- Elbow pivot of a folding robot arm: it joins the forearm to a belt pulley inside the upper link's open underside and turns through 170 degrees. In one arm of three, vacuum must pass from link to forearm at any angle.
- Heights are from the upper link's underside.
- Pulley: 10 mm bore, 1 to 20 mm, M3 set screw at 4.5 mm.
- Link: 10.1 mm bore from 20.5 to 31 mm for two O-rings 8 x 1, with the vacuum channel opening at 26 mm.
- Bearing: 10 mm bore, 35 to 47 mm.
- Fixed pulley: 16 mm bore, 47 to 67 mm; don't touch it.
- Forearm: blind 14 mm bore from 71.5 to 89 mm, channel at 77 mm.
- Loads, estimated: 4 N m from the belt, 12 mm high at 12.7 mm radius; the shaft alone carries 1.5 kg of forearm and hand, centred 140 mm out.
- 120 a year, for clean air.

One shaft has to carry the forearm, take the belt's torque and pass vacuum through a turning joint. I turn it from 304 stainless, with all seats in one chucking so that they run true to each other.

The 14.02 mm head is pressed into the forearm's 14 mm bore and passes the fixed pulley with almost 1 mm to spare all round. Its shoulder rests on the bearing, whose seat is 10.01 mm. Below that the stem is 9.95 mm, with a flat for the pulley's screw.

Vacuum enters a ring groove at 26 mm, between the two O-ring grooves, and goes through cross holes into a 4 mm bore. It leaves by a second ring groove at 77 mm. As both grooves run all round, the angle doesn't matter.

The belt pulls with 4,000 / 12.7 = 315 N. At the lower cross hole that bends the shaft by 315 x 14 / 34 mm³ = 130 MPa, and the torque twists it by 4,000 / 89 mm³ = 45 MPa. Together that makes √(130² + 3 x 45²) = 152 MPa; 304 yields near 200.

I turn the head 0.02 mm over the forearm's measured bore, 14.02 mm for 14. The forearm goes on before the belt pulley, with the shaft's foot on the anvil, so the 34 mm² neck at the lower cross hole takes the whole pressing force: 5 kN, or 147 MPa. The head still grips with over 20 N m. At 0.05 mm over the bore it would grip the forearm's aluminium with about 135 MPa and take some 12 kN to press home; the neck would see about 370 MPa and yield.

The pulley's screw alone is too weak: an M3 presses with about 1,500 N, which on the flat holds 1,500 x (0.15 x 9.5 + 1) = 3.6 N m, short of the belt's 4. So I bond the pulley as well, with retaining compound for a 0.1 mm gap along its whole 19 mm bore, where 4 N m is only 1.4 MPa. The compound goes in the pulley's bore, so that the stem pushes the excess away from the O-rings.

The model, in CadQuery:

```python
"""Elbow shaft."""

import cadquery as cq


def span(size, middle=0):
    """The two ends of a size."""
    return middle - size / 2, middle + size / 2


PLAY = 0.05  # clearance of a sliding or located shaft
HUB_END = 1
PIVOT_BORE, PIVOT_OD, PIVOT_W = 10, 26, 12
LINK_H = 47
LINK_GAP = 4
LINK_STEP = LINK_H + LINK_GAP
PIVOT_FLAT, PIVOT_SET_Z, PIVOT_HEAD = 4.5, 4.5, 14
ELBOW_SOCKET = 38  # the elbow shaft's head in the forearm
GALLERY_D, GALLERY_Z, PIVOT_GALLERY = 2.5, 26, 4  # the vacuum runs along the links and through the pivots
PIVOT_GROOVE = (8.4, 1.3)
PIVOT_SEAL_ZS = span(6, GALLERY_Z)


def ring_groove(inner, outer, zs):
    return (
        cq.Workplane("XY", origin=(0, 0, zs[0]))
        .circle(outer / 2)
        .circle(inner / 2)
        .extrude(zs[1] - zs[0])
    )


def pivot_shaft(sunk, top):
    """From its link's underside: pulley, seals, bearing, then the head that is pressed into the next member."""
    shoulder, (root, width) = LINK_H - sunk, PIVOT_GROOVE
    # the pulley is bonded to the stem; the head is 0.02 over the forearm's measured bore
    stem, journal, head = PIVOT_BORE - PLAY, PIVOT_BORE + 0.01, PIVOT_HEAD + 0.02
    lower = [(0, HUB_END), (stem - 1, HUB_END), (stem, HUB_END + 0.5), (stem, shoulder - PIVOT_W - 1), (journal, shoulder - PIVOT_W), (journal, shoulder)]
    profile = lower + [(head, shoulder), (head, top - 1), (head - 1, top), (0, top)]
    body = (
        cq.Workplane("XZ")
        .polyline([(d / 2, z) for d, z in profile])
        .close()
        .revolve(360, (0, 0, 0), (0, 1, 0))
    )
    for z in PIVOT_SEAL_ZS:
        body = body.cut(ring_groove(root, head, span(width, z)))
    body = pivot_port(body, root, GALLERY_Z)

    gallery_end = GALLERY_Z - GALLERY_D
    gallery = (
        cq.Workplane("XY", origin=(0, 0, gallery_end))
        .circle(PIVOT_GALLERY / 2)
        .extrude(top - gallery_end)
    )
    flat = (
        cq.Workplane("XY", origin=(PIVOT_FLAT, 0, 0))
        .box(PIVOT_BORE - PIVOT_FLAT, PIVOT_BORE, 2 * PIVOT_SET_Z, centered=(False, True, False))
    )
    return body.cut(gallery).cut(flat)


def pivot_port(body, root, z):
    """A groove all round, and a cross hole from it to the bore."""
    cross_hole = cq.Workplane("YZ", origin=(0, 0, z)).circle(1).extrude(PIVOT_HEAD, both=True)
    return body.cut(ring_groove(root, PIVOT_OD, span(GALLERY_D, z))).cut(cross_hole)


shaft = pivot_shaft(0, LINK_STEP + ELBOW_SOCKET)
shaft = pivot_port(shaft, PIVOT_HEAD - 2, LINK_STEP + GALLERY_Z)

result = shaft
```
